Each corner of a sack conveyor's frame needs an upright between a 9.5 mm foot plate on the floor and a deck whose underside is 590 mm above the floor. Two braces meet each upright at right angles. One, 50.8 mm wide and 38.1 mm high, is centred 180 mm above the floor and runs across the conveyor; the other, 38.1 mm wide and 76.2 mm high, is centred at 205 mm and runs along it. An upright carries up to 1.5 kN, and 210 N along the conveyor when a sack is stopped. The frame stands in dust. There are four in each, so 240 a year.

The faces have to suit the braces. Rectangular tube of 50.8 × 76.2 mm, with its long side along the conveyor, gives each brace a face wider than itself. The narrow face is still flat over 38.8 mm between its rounded corners, just enough for the 38.1 mm brace.

The long side also resists the push from the sacks. Above the upper brace about 347 mm stand free, so 210 N bends the tube with 73 N·m, or 5 MPa. The weight adds 2 MPa on 703 mm² of section. A 3 mm wall is plenty, and easy to weld.

The length is 590 − 9.5 = 580.5 mm, sawn square.

Foot and deck close both ends of the tube. A 4 mm hole, 60 mm below the top, lets hot air out while the last seam is welded. The steel is mild steel, for welding.

The part in FreeCAD (millimetres):

```python
"""Leg. Its lower end lies at z = 0, on the foot plate and 9.53 above the floor; y runs along the conveyor."""

import FreeCAD as App
import Part
from FreeCAD import Vector

T10 = 9.53
DECK_Z = 590
LEG = (50.8, 76.2)
LEG_WALL = 3


def rounded_box(w, h, length, r):
    box = Part.makeBox(w, h, length, Vector(-w / 2, -h / 2, 0))
    uprights = [e for e in box.Edges if abs(e.CenterOfMass.z - length / 2) < 1e-3]
    return box.makeFillet(r, uprights)


def frame_tube(section, length, wall):
    w, h = section
    outer = rounded_box(w, h, length, 2 * wall)
    inner = rounded_box(w - 2 * wall, h - 2 * wall, length, wall)
    vent = Part.makeCylinder(4 / 2, wall + 2, Vector(-w / 2 - 1, 0, length - 60), Vector(1, 0, 0))
    return outer.cut(inner).cut(vent)


LEG_L = DECK_Z - T10


def make_leg():
    return frame_tube(LEG, LEG_L, LEG_WALL)


result = make_leg()
Part.show(result)
```
